This is the outer part of a palletizing robot's upper arm. Measure x along the arm from the elbow axis, y to the left, z up.
- Elbow housing: flat face at x = 270 with twelve M12 threads at y ±14, ±42, ±70 and z 9 and 185; 10 mm pins at (y −68, z 40) and (68, 152); cable opening y ±55, z 42 to 152.
- Wrist axis: x = 1,400, z = 0. Two short pins, seats 56 × 69 mm, are shrunk in from both sides, collars at y ±115; the wrist housing's ears begin at y ±120. The middle stays open.
- A flat harness, 80 × 21 mm, runs right through. It is tied near x = 460 and must be reachable near the wrist.
- Two valve seats on top, near x = 565 and 1,065, each with two M8 threads 96 mm apart.
- Access cover: sheet, 140 × 120 mm, with four M6 screws on 116 × 96 mm. A half-round glide strip, 85 mm long, is glued round a 20 mm bead where the harness leaves the arm.
- Stops bring 14.3 kN across the arm at the wrist and, with a levelling rod's pull, up to 30 kN on either pin, 33 mm outside its collar.
- 300 a year.

The harness needs a clear way from end to end, so the arm is a hollow box, and at 300 a year a ductile-iron sand casting round one long core gives that directly. Walls are 12 mm. The box works hardest at its root: at x = 305 it is 179 × 141 mm and carries 14.3 kN × 1.095 m = 15.7 kN m. With its rounded corners and draft it has a section modulus of 269 cm³, which makes 58 MPa. If the 30 kN on one pin act along the arm, 148 mm beside the box's middle and 98 mm below it, the worst corner comes to about 84 MPa, a third of the 250 MPa at which common ductile iron yields.

At the wrist the box splits into two prongs with a 90 mm gap for the harness. Each prong holds its pin over 69 mm. With 30 kN acting 68 mm from the middle of the seat, the edge pressure is about 54 MPa, which iron bears. Both bores are finished in line.

Drawn straight, the flange, the wrist bosses and the pads would tear the mould, so they fall away by 1.25° from the parting at y = 0, as the box does. Over the flange's half width of 101 mm this adds 2.2 mm: the flange is 27.2 mm thick in the middle and 25 mm at its sides, and spot faces under the twelve screw heads leave 25 mm there. The box flares by up to 5 mm where it meets the flange. As cast, the seats of the valves and of the access cover fall 1.4 mm to either side of the parting, so they are milled flat. A bar cast across the hollow carries a tongue for the tie, and a rounded bead under the wrist end gives the cables no sharp edge. A covered opening in the belly gives access near the wrist. The valve seats are raised pads, so their threads get more than the wall.

CAD program (FreeCAD, mm):

```python
"""Forearm."""

import math
import FreeCAD as App
import Part
from FreeCAD import Vector

UPPER_ARM = 1400
JOINT_X, JOINT_T = 270, 25  # flange between elbow housing and forearm
JOINT_SCREWS, JOINT_DOWELS = [(y, z) for z in (9, 185) for y in range(-70, 71, 28)], [(-68, 40), (68, 152)]
WRIST_IN = 120
WRIST_R = 68
WRIST_FITS = (56,)
PITCH = {3: 0.5, 4: 0.7, 5: 0.8, 6: 1, 8: 1.25, 10: 1.5, 12: 1.75, 16: 2, 20: 2.5, 24: 3}
TAP_DRILL = {3: 2.5, 4: 3.3, 5: 4.2, 6: 5, 8: 6.8, 10: 8.5, 12: 10.2, 16: 14, 20: 17.5, 24: 21}
CLEARANCE = {3: 3.4, 4: 4.5, 5: 5.5, 6: 6.6, 8: 9, 10: 11, 12: 13.5, 16: 17.5, 20: 22}
HEAD = {3: 5.5, 4: 7, 5: 8.5, 6: 10, 8: 13, 10: 16, 12: 18, 16: 24, 20: 30}
POINT = 140
SIDE_COVER_SCREWS = [(u, v) for u in (-58, 58) for v in (-48, 48)]
X, Y, Z = Vector(1, 0, 0), Vector(0, 1, 0), Vector(0, 0, 1)


def plan(z):
    return App.Placement(Vector(0, 0, z), App.Rotation())


def side(y):
    return App.Placement(Vector(0, y, 0), App.Rotation(X, 90))


def front(x):
    return App.Placement(Vector(x, 0, 0), App.Rotation(Vector(1, 1, 1), 120))


def spots(at, points, z=0):
    return [at * App.Placement(Vector(u, v, z), App.Rotation()) for u, v in points]


def moved(shape, at):
    return shape.transformed(at.toMatrix())


FLIP = App.Placement(Vector(), App.Rotation(X, 180))


def outline(corners, plane):
    """A wire from corners (u, v) and rounded corners (u, v, radius)."""
    corners = list(corners)
    if sum(a[0] * b[1] - b[0] * a[1] for a, b in zip(corners, corners[1:] + corners[:1])) < 0:
        corners.reverse()
    headings = [math.atan2(b[1] - a[1], b[0] - a[0]) for a, b in zip(corners, corners[1:] + corners[:1])]
    right = lambda h: Vector(math.sin(h), -math.cos(h), 0)
    arcs = []
    for c, come, go in zip(corners, headings[-1:] + headings[:-1], headings):
        turn = (go - come + math.pi) % math.tau - math.pi
        r = math.copysign(c[2], turn) if len(c) > 2 else 0
        centre = Vector(c[0], c[1], 0) - right(come + turn / 2) * (r / math.cos(turn / 2))
        arcs.append([plane.multVec(centre + right(come + turn * f) * r) for f in ((0, 0.5, 1) if r else (0,))])
    edges = []
    for arc, following in zip(arcs, arcs[1:] + arcs[:1]):
        if len(arc) > 1:
            edges.append(Part.Arc(*arc).toShape())
        if (arc[-1] - following[0]).Length > 1e-6:
            edges.append(Part.LineSegment(arc[-1], following[0]).toShape())
    return Part.Wire(edges)


def oblong(u0, u1, v0, v1, r=0):
    return [(u0, v0, r), (u1, v0, r), (u1, v1, r), (u0, v1, r)]


DRAFT = 1.25  # degrees from the parting, on the faces that the pattern forms and on the box's core
LEAN = math.tan(math.radians(DRAFT))


def slab(corners, y0, y1):
    return Part.Face(outline(corners, side(y0))).extrude(Vector(0, y1 - y0, 0))


def deck(corners, z0, z1):
    return Part.Face(outline(corners, plan(z0))).extrude(Vector(0, 0, z1 - z0))


def web(corners, x0, x1):
    return Part.Face(outline(corners, front(x0))).extrude(Vector(x1 - x0, 0, 0))


def barrel(centre, points):
    """Corners (radius, y), revolved about a line along y through centre (x, z)."""
    x, z = centre
    corners = [Vector(x - r, y, z) for r, y in points]
    return Part.Face(Part.makePolygon(corners + corners[:1])).revolve(Vector(x, 0, z), Y, 360)


def spun(points):
    """Corners (radius, z), revolved about z."""
    corners = [Vector(r, 0, z) for r, z in points]
    return Part.Face(Part.makePolygon(corners + corners[:1])).revolve(Vector(), Z, 360)


def ridged(u0, u1, v0, v1, r, across_u=True):
    """A rounded oblong, two of whose sides fall away from the parting line at u = 0, or at v = 0."""
    if across_u:
        near, far = -u0 * LEAN, u1 * LEAN
        return [(u0, v0 + near, r), (0, v0), (u1, v0 + far, r), (u1, v1 - far, r), (0, v1), (u0, v1 - near, r)]
    near, far = -v0 * LEAN, v1 * LEAN
    return [(u0 + near, v0, r), (u1 - near, v0, r), (u1, 0), (u1 - far, v1, r), (u0 + far, v1, r), (u0, 0)]


def trunk(rows, wall=0):
    """A loft through rounded oblongs (place, u0, u1, v0, v1, radius); with wall, the room inside it."""
    sections = [outline(ridged(u0 + wall, u1 - wall, v0 + wall, v1 - wall, max(r - wall, 8) if wall else r), front(s)) for s, u0, u1, v0, v1, r in rows]
    return Part.makeLoft(sections, True, True)


LEAD_IN = 1


def seat_form(d, depth):
    return spun([(0, 0), (d / 2 + LEAD_IN, 0), (d / 2, -LEAD_IN), (d / 2, -depth), (0, -depth)])


def hole_form(d, depth, thread=0, sink=None):
    core = TAP_DRILL[d] if thread else d
    points = [(0, 0), (sink[0] / 2, 0), (sink[0] / 2, -sink[1]), (d / 2, -sink[1])] if sink else [(0, 0), (d / 2, 0)]
    points += [(d / 2, -thread), (core / 2, -thread)] if thread else []
    return spun(points + [(core / 2, -depth), (0, -depth - core / 2 / math.tan(math.radians(POINT / 2)))])


def tapped(places, size, engaged):
    return [moved(hole_form(size, engaged + 5 * PITCH[size], engaged + 2 * PITCH[size]), at) for at in places]


def cleared(places, size, thick, sunk):
    return [moved(hole_form(CLEARANCE[size], thick + 1, sink=(HEAD[size] + (2 if size > 6 else 1), sunk)), at) for at in places]


def reamed(places, d, depth):
    return [moved(hole_form(d, depth), at) for at in places]


TONGUE_W, TONGUE_T, TONGUE_ROOT, TONGUE_TIP = 80, 12, -50, 15
BUNDLE_HALF = 10.5


def bridge(at, half, span):
    """A bar across a hollow, with a tongue along the harness, which is tied to it on each side of a joint"""
    w = TONGUE_W / 2
    bar = deck([(TONGUE_ROOT, -span), (-30, -span), (-30, -w, 6), (TONGUE_TIP, -w, 6), (TONGUE_TIP, w, 6), (-30, w, 6), (-30, span), (TONGUE_ROOT, span)], half, half + TONGUE_T)
    rims = [e for e in bar.Edges if e.BoundBox.ZLength < 0.01]
    return moved(bar.makeFillet(3, rims), at)


JOINT_AT = front(JOINT_X)
FOREARM_ROWS = [(JOINT_X + 10, -90, 90, 27, 168, 20), (440, -87, 87, 27, 168, 20), (735, -80, 80, 0, 138, 20), (785, -79, 79, -26, 132, 20), (1010, -74, 74, -28, 108, 20), (1120, -72, 72, -40, 97, 20),
                (1335, -111, 111, -60, 73, 18), (UPPER_ARM, -111, 111, -64, 65, 18)]
FOREARM_WALL, FOREARM_END, PRONG_IN = 12, WRIST_IN - 5, 45
BELLY_COVER_AT = App.Placement(Vector(1228, 0, -55), App.Rotation(Y, 5)) * FLIP
FOREARM_TIE = App.Placement(Vector(460, 0, 66), App.Rotation(Y, 12) * App.Rotation(Z, 180))
LIP = (1297, -47)
LIP_R = 10
FOREARM_PADS = [App.Placement(Vector(565, 0, 159), App.Rotation(Y, 6)), App.Placement(Vector(1065, 0, 106), App.Rotation(Y, 6))]
FOREARM_BORES = [moved(seat_form(WRIST_FITS[0], FOREARM_END - PRONG_IN + 1), App.Placement(Vector(UPPER_ARM, way * FOREARM_END, 0), App.Rotation(X, -90 * way))) for way in (-1, 1)]
FOREARM_HOLES = [*cleared(spots(JOINT_AT, JOINT_SCREWS, JOINT_T + 3), 12, JOINT_T + 3, sunk=3),  # spot faces leave JOINT_T under the heads
                 *reamed([at * FLIP for at in spots(JOINT_AT, JOINT_DOWELS)], 10, 17),
                 *tapped(spots(BELLY_COVER_AT, SIDE_COVER_SCREWS), 6, 8)]
for pad_at in FOREARM_PADS:
    FOREARM_HOLES += tapped(spots(pad_at, [(0, -48), (0, 48)]), 8, 19)


def cast_forearm():
    arm = trunk([(JOINT_X + 15, -100, 100, 17, 178, 30), (JOINT_X + 35, -89.5, 89.5, 27, 168, 20), *FOREARM_ROWS[1:]])  # flared into the flange
    back = [(JOINT_X + JOINT_T + (101 - abs(y)) * LEAN, y) for y in (-110, 0, 110)]  # the flange's back falls away from the parting too
    flange = web(ridged(-101, 101, -8, 202, 12), JOINT_X, JOINT_X + JOINT_T + 5)
    arm = arm.fuse(flange.common(deck([(JOINT_X - 5, -110), *back, (JOINT_X - 5, 110)], -20, 220)))
    end_r = WRIST_R - FOREARM_END * LEAN
    wrist = barrel((UPPER_ARM, 0), [(0, -FOREARM_END), (end_r, -FOREARM_END), (WRIST_R, 0), (end_r, FOREARM_END), (0, FOREARM_END)])
    arm = arm.fuse(wrist.makeFillet(5, [e for e in wrist.Edges if abs(e.CenterOfMass.y) > FOREARM_END - 0.01]))
    arm = arm.fuse(moved(deck(ridged(-74, 74, -63, 63, 16, False), -20, 0), BELLY_COVER_AT))
    for at in FOREARM_PADS:  # seats for the user's valves
        arm = arm.fuse(moved(deck(ridged(-20, 20, -66, 66, 8, False), -12, 0), at))
    arm = arm.cut(trunk([(JOINT_X + 35, *FOREARM_ROWS[0][1:]), *FOREARM_ROWS[1:-1]], FOREARM_WALL))
    arm = arm.cut(web(oblong(-55, 55, 41, 154, 20), JOINT_X - 9, JOINT_X + 45))
    arm = arm.cut(deck(oblong(1345, 1500, -PRONG_IN, PRONG_IN, 30), -100, 100))  # harness way between the prongs
    arm = arm.cut(slab([(1300, 40), (1300, -30), (1312, -90), (1380, -90), (1380, 40)], -46, 46))
    arm = arm.cut(moved(deck(oblong(-46, 46, -36, 36, 14), -30, 9), BELLY_COVER_AT))
    arm = arm.fuse(bridge(FOREARM_TIE, BUNDLE_HALF, 82))
    arm = arm.fuse(barrel(LIP, [(0, -50), (LIP_R, -50), (LIP_R, 50), (0, 50)]))
    return arm.removeSplitter()


casting = cast_forearm()

result = casting.cut(FOREARM_BORES + FOREARM_HOLES).removeSplitter()
Part.show(result)
```
